This housing holds a hydraulic breaker's striking parts. Datum: top face and chisel axis; x forward, z up.

- Above: a plate on eight M12 at x ±33 and ±98, y ±86; a back head on four M10, 102 mm circle, first at 62° from x.
- Liner and back head: 80 mm diameter, the liner seated at z −278. They need oil all round at z −44 to −56 (return), −76 to −92 (work), −136 to −180 (supply), −214 to −226 (pilot) and −251 to −261 (drain).
- Nose at z −575: bush and ring, 80 mm diameter, 150 long together.
- Chisel retainer: 18 mm, along x at y 23, z −495.
- Spring pins, 10 mm: one locks the retainer, along y at x −74, z −495; one holds the bush, along x at y −29, z −513.
- Grease nipple for the bush: M6, behind, y 0, z −562.
- Valve: 32 mm, along y at x 61, z −124, M36 plug.
- Hose blocks: faces at y ±64, oil at x −32, z −141.
- Accumulator: M24 x 2, behind, z −146.
- Up to 14 MPa; 155 J blows, 1900 a minute.
- 100 yearly.

Five rings of oil round a deep bore are the hard part. Cut from solid, each would be a groove far down the seat. Cast round a single core they come with the body, and ears on them reach out to where drilled ways meet them. Their sloping flanks let the liner's seals pass unharmed.

Ductile iron takes the blows, where grey iron could crack. The mould parts on the plane y = 0, and flange, pads and nose have 1.5° of draft from it. Beside the supply gallery the wall is about 18 mm, so 14 MPa makes some 40 MPa of hoop stress at the gallery's face, away from the drilled ways.

Machining is kept to what seals or locates: both 80 mm seats, the end faces, the valve's bore, the accumulator's and hose blocks' faces, the drilled ways, the pins' holes and the threads. The upper seat opens with a 20° lead-in, 3 mm long, that squeezes the O-rings in gently.

CAD program (FreeCAD, mm):

```python
"""Breaker body."""

import math
import FreeCAD as App
import Part
from FreeCAD import Vector

PORT_PITCH = {10: 1, 14: 1.5, 16: 1.5, 20: 1.5, 24: 1.5, 36: 1.5}  # hydraulic ports to ISO 9974 and their plugs
GREASE_NIPPLE_D = 6  # thread, major diameter
CORD = 3
SCREW_PLUG = {14: (12, 19, 3, 6), 36: (16, 42, 5, 19)}  # DIN 908: length, collar, its height, key
FACE_GROOVE = 2.4
BREAKER_L, BREAKER_FLANGE, CAST_DRAFT = 575, (240, 210, 22), 1.5
BREAKER_BOLTS = [(x, y) for x in (-98, -33, 33, 98) for y in (-86, 86)]
TRUNK = [(-18, -90, 97, 72, 54), (-34, -80, 90, 62, 46), (-225, -84, 87, 59, 46), (-330, -72, 63, 54, 26), (-440, -64, 51, 52, 14)]  # z, back, front, half width, front corner
NOSE, NOSE_Z = (-57, 55, 58), -433
RETAINER_LUG = [(-50, -430), (-102, -446, 10), (-102, -512, 10), (-50, -548)]
PORT_PAD = [(-88, -106, 8), (28, -106, 8), (28, -146, 12), (-22, -186, 25), (-88, -160, 20)]
PORT_PAD_Y = 64
PORT_SCREWS = [(-64, -134), (-33, -166), (10, -127)]
PORT_X = -32
OIL_WAY, OIL_WAY_D, PORT_SEAL = (PORT_X, -141), 12, 14  # amid the three screws, with an O-ring round it
VALVE_AT, VALVE_BOSS = (61, -124), (25, 76)
ACCUMULATOR_Z = -146
ACCUMULATOR_X = -104
ACCUMULATOR_SPOT, ACCUMULATOR_SEAL, VALVE_SPOT = (56, 2), 26, (44, 2)  # spot faces, and the O-ring in the first
CORE_D, SEAT, TOOL_BUSH_IN, THRUST_RING_L = 72, 80, 100, 50
LEAD_IN, LEAD_IN_ANGLE = 3, 20  # at the seat's mouth, which is so 1.2 wider than the O-rings on liner and back head
NOSE_SEAT_L = TOOL_BUSH_IN + THRUST_RING_L
NOSE_NIPPLE_Z = -562
RETAINER_Z, RETAINER_Y, RETAINER_D, LOCK_X = -495, 23, 18, -74
BUSH_PIN, LOCK_PIN = (-29, -513), (10, 90)  # y and z of the pin that keeps the bush in while the chisel is changed
LINER_SHOULDER = -278
BACK_HEAD_PCD = 102
BACK_HEAD_TURN = 17
GALLERIES = {"return": (-44, -56), "work": (-76, -92), "supply": (-136, -180), "pilot": (-214, -226), "drain": (-251, -261)}
GALLERY_D, GALLERY_RAMP, EAR_W = 83, 5, 15
SUPPLY_EARS = [((26, -28), (52, -38), -136, -152), ((44, -35), (52, -38), -130, -136)]  # out from the gallery, and up to the valve
WAYS = [  # drilled down from the flange, and plugged there: place, foot, plug's thread, the galleries that it opens into
    ((60, -13), VALVE_AT[1], 16, ["work"]),  # to the valve's middle port
    ((58, 11), VALVE_AT[1], 16, ["return"]),  # to the valve's return port
    ((44, 38), -220, 20, ["pilot"]),  # past the spool's collar
    ((-34, 45), OIL_WAY[1] - 6, 16, ["return"]),  # to the left port block
    ((-58, -30), -258, 24, ["return", "drain"]),
]
VALVE_D = 32
VALVE_PLUG_D = 36
SLEEVE_FOOT = -96
GUIDE_L = 22
VALVE_END_PLAY = 0.5  # under the sleeve's foot, so that the plug seats on its collar; the supply holds sleeve and guide against the plug


def corners(points):
    """Each corner with its radius and the directions to the corners before and after it."""
    found = []
    for before, p, after in zip([points[-1], *points], points, [*points[1:], points[0]]):
        corner = Vector(p[0], p[1], 0)
        back = (Vector(before[0], before[1], 0) - corner).normalize()
        on = (Vector(after[0], after[1], 0) - corner).normalize()
        found.append((corner, p[2] if len(p) == 3 else 0, back, on))
    return found


def outline(points):
    """A closed wire. (x, y) is a corner, (x, y, r) a rounded corner."""
    turns = []
    for corner, r, back, on in corners(points):
        if r:
            half = back.getAngle(on) / 2
            run = r / math.tan(half)
            middle = corner + (back + on).normalize() * (r / math.sin(half) - r)
            turns.append((corner + back * run, middle, corner + on * run))
        else:
            turns.append((corner, None, corner))
    edges = []
    for (start, middle, end), after in zip(turns, [*turns[1:], turns[0]]):
        if middle is not None:
            edges.append(Part.Arc(start, middle, end).toShape())
        edges.append(Part.LineSegment(end, after[0]).toShape())
    return Part.Wire(edges)


def inset(points, d):
    """The points of a convex outline that lies d further in."""
    moved = []
    for corner, r, back, on in corners(points):
        p = corner + (back + on) * (d / back.cross(on).Length)
        moved.append((p.x, p.y, r - d) if r else (p.x, p.y))
    return moved


def polar(r, degrees, at=(0, 0)):
    return at[0] + r * math.cos(math.radians(degrees)), at[1] + r * math.sin(math.radians(degrees))


def slot(a, b, width, z):
    a, b = Vector(a[0], a[1], z), Vector(b[0], b[1], z)
    along = (b - a).normalize() * (width / 2)
    out = Vector(-along.y, along.x, 0)
    return Part.Face(Part.Wire([
        Part.LineSegment(a + out, b + out).toShape(),
        Part.Arc(b + out, b + along, b - out).toShape(),
        Part.LineSegment(b - out, a - out).toShape(),
        Part.Arc(a - out, a - along, a + out).toShape(),
    ]))


def round_bar(a, b, d):
    a, b = Vector(*a), Vector(*b)
    return Part.makeCylinder(d / 2, (b - a).Length, a, b - a)


def drilled(at, way, d, depth):
    """A blind hole that ends in the drill's point."""
    at, way = Vector(*at), Vector(*way)
    point = Part.makeCone(d / 2, 0, 0.3 * d, at + way * depth, way)
    return Part.makeCylinder(d / 2, depth + 1, at - way, way).fuse(point)


def drilling(mouth, way, d, depth, thread=0, thread_depth=0):
    tools = [drilled(mouth, way, d, depth)]
    if thread:
        start, along = Vector(*mouth), Vector(*way)
        tools.append(round_bar(start - along, start + along * thread_depth, thread))
    return tools


def port(mouth, way, thread, depth, thread_depth):
    """A hole with a hydraulic fitting's fine thread."""
    return drilling(mouth, way, thread - PORT_PITCH[thread], depth, thread, thread_depth)


def slope(degrees):
    return math.tan(math.radians(degrees))


def drafted(points, half):
    """A pad that stands out to both sides of the parting plane y = 0."""
    root = outline(points).rotated(Vector(0, 0, 0), Vector(1, 0, 0), 90)
    end = outline(inset(points, half * slope(CAST_DRAFT))).rotated(Vector(0, 0, 0), Vector(1, 0, 0), 90)
    return [Part.makeLoft([root, end.translated(Vector(0, s * half, 0))], True, True) for s in (1, -1)]


def trunk_section(z, back, front, half, r, r_back=12):
    lean = half * slope(CAST_DRAFT)
    side = [(front - lean, half, r), (back + lean, half, r_back)]
    return outline([(front, 0), *side, (back, 0), *[(x, -y, c) for x, y, c in side[::-1]]]).translated(Vector(0, 0, z))


def breaker_casting():
    """The body as it leaves the sand, without its core."""
    length, width, t = BREAKER_FLANGE
    casting = Part.makeLoft([trunk_section(*row) for row in TRUNK], True, True)
    pads = [
        drafted([(-length / 2, 3), (length / 2, 3), (length / 2, -t), (-length / 2, -t)], width / 2),
        drafted([(NOSE[0], NOSE_Z, 8), (NOSE[1], NOSE_Z, 8), (NOSE[1], -BREAKER_L - 3), (NOSE[0], -BREAKER_L - 3)], NOSE[2]),
        drafted(RETAINER_LUG, NOSE[2] - 8),
        drafted(PORT_PAD, PORT_PAD_Y),
        drafted([polar(VALVE_BOSS[0] + 4, a, VALVE_AT) + (20,) for a in range(30, 390, 60)], VALVE_BOSS[1]),
        drafted([(-70, ACCUMULATOR_Z + 72), (ACCUMULATOR_X, ACCUMULATOR_Z + 62, 8), (ACCUMULATOR_X, ACCUMULATOR_Z - 80, 8), (-70, ACCUMULATOR_Z - 92)], 50),
    ]
    for pad in pads:
        casting = casting.fuse(pad).removeSplitter()
    return casting


def galleries():
    r, out = SEAT / 2 - 1, GALLERY_D / 2
    rings = []
    for a, b in GALLERIES.values():
        ring = Part.makeCylinder(out, a - b, Vector(0, 0, b))
        rings.append(ring.fuse([
            Part.makeCone(out, r, GALLERY_RAMP, Vector(0, 0, a)),
            Part.makeCone(r, out, GALLERY_RAMP, Vector(0, 0, b - GALLERY_RAMP)),
        ]))
    ears = [*SUPPLY_EARS, *(((0, 0), at, *GALLERIES[name]) for at, _, _, names in WAYS for name in names)]
    return rings + [slot(a, b, EAR_W, foot).extrude(Vector(0, 0, top - foot)) for a, b, top, foot in ears]


VALVE_FACE_Y, ACCUMULATOR_FACE_X = VALVE_BOSS[1] - VALVE_SPOT[1], ACCUMULATOR_X + ACCUMULATOR_SPOT[1]
VALVE_Y = VALVE_FACE_Y - SCREW_PLUG[VALVE_PLUG_D][0] - GUIDE_L
VALVE_FLOOR_Y = VALVE_Y + SLEEVE_FOOT - VALVE_END_PLAY
BACK_HEAD_SCREWS = [polar(BACK_HEAD_PCD / 2, 45 + BACK_HEAD_TURN + 90 * k) for k in range(4)]
FLANGE_TAPS = [drilling((x, y, 0), (0, 0, -1), 10.2, BREAKER_FLANGE[2] + 4, 12, BREAKER_FLANGE[2] + 3) for x, y in BREAKER_BOLTS]
HEAD_TAPS = [drilling((x, y, 0), (0, 0, -1), 8.5, 27, 10, 22) for x, y in BACK_HEAD_SCREWS]
BLOCK_TAPS = [drilling((x, s * PORT_PAD_Y, z), (0, -s, 0), 6.8, 16, 8, 13.5) for x, z in PORT_SCREWS for s in (1, -1)]
OIL_WAYS = [drilling((OIL_WAY[0], s * PORT_PAD_Y, OIL_WAY[1]), (0, -s, 0), OIL_WAY_D, depth) for s, depth in ((-1, 46), (1, 19))]  # supply, return
WAY_DRILLS = [port((*at, 0), (0, 0, -1), thread, -foot, 16) for at, foot, thread, _ in WAYS]
VALVE_PILOT = drilling((VALVE_AT[0], VALVE_BOSS[1], VALVE_AT[1]), (0, -1, 0), 25, VALVE_BOSS[1] - VALVE_FLOOR_Y)
VALVE_THREAD = port((VALVE_AT[0], VALVE_FACE_Y, VALVE_AT[1]), (0, -1, 0), VALVE_PLUG_D, 22, 19)
ACCUMULATOR_BORE = drilling((ACCUMULATOR_FACE_X, 0, ACCUMULATOR_Z), (1, 0, 0), 22, 70, 24, 22)
RETAINER_BORE = drilling((RETAINER_LUG[1][0], RETAINER_Y, RETAINER_Z), (1, 0, 0), RETAINER_D + 0.5, 142)
KNOCK_OUT = drilling((NOSE[1], RETAINER_Y, RETAINER_Z), (-1, 0, 0), 10, 20)  # for the drift that drives the retainer out
BUSH_PIN_BORES = [drilling((NOSE[1], *BUSH_PIN), (-1, 0, 0), LOCK_PIN[0], 104), drilling((RETAINER_LUG[1][0], *BUSH_PIN), (1, 0, 0), 8, 58)]  # and its drift's
NOSE_NIPPLE = drilling((NOSE[0], 0, NOSE_NIPPLE_Z), (1, 0, 0), 5, 22, GREASE_NIPPLE_D, 9)
LOCK_BORE = drilling((LOCK_X, 8 - NOSE[2], RETAINER_Z), (0, 1, 0), LOCK_PIN[0], 2 * NOSE[2] - 14)
TOOLING_HOLE = drilling((-91, -52, -208), (0, 1, 0), 9, 106)  # for the fixture
BREAKER_DRILLS = [TOOLING_HOLE, VALVE_PILOT, VALVE_THREAD, ACCUMULATOR_BORE, RETAINER_BORE, KNOCK_OUT, *BUSH_PIN_BORES, NOSE_NIPPLE, LOCK_BORE, *OIL_WAYS, *WAY_DRILLS, *BLOCK_TAPS, *HEAD_TAPS, *FLANGE_TAPS]


def along_y(at, a, b, d):
    return round_bar((at[0], a, at[1]), (at[0], b, at[1]), d)


def along_x(depth, d):
    return round_bar((ACCUMULATOR_X - 1, 0, ACCUMULATOR_Z), (ACCUMULATOR_FACE_X + depth, 0, ACCUMULATOR_Z), d)


part = breaker_casting().common(Part.makeBox(400, 400, BREAKER_L, Vector(-200, -200, -BREAKER_L)))
cuts = [
    [
        round_bar((0, 0, 0), (0, 0, -BREAKER_L), CORE_D),
        round_bar((0, 0, 0), (0, 0, LINER_SHOULDER), SEAT),
        round_bar((0, 0, -BREAKER_L), (0, 0, NOSE_SEAT_L - BREAKER_L), SEAT),
    ],
    [Part.makeCone(SEAT / 2, SEAT / 2 + LEAD_IN * slope(LEAD_IN_ANGLE), LEAD_IN, Vector(0, 0, -LEAD_IN))],
    galleries(),
    [along_y(OIL_WAY, s * (PORT_PAD_Y - FACE_GROOVE), s * (PORT_PAD_Y + 1), PORT_SEAL + 2 * CORD) for s in (1, -1)],
    [along_x(0, ACCUMULATOR_SPOT[0]), along_x(FACE_GROOVE, ACCUMULATOR_SEAL + 2 * CORD)],
    [along_y(VALVE_AT, VALVE_BOSS[1] + 1, y, d) for y, d in ((VALVE_FACE_Y, VALVE_SPOT[0]), (VALVE_FLOOR_Y, VALVE_D))],
    [tool for hole in BREAKER_DRILLS for tool in hole],
]
for tools in cuts:
    part = part.cut(tools).removeSplitter()

result = part
Part.show(result)
```
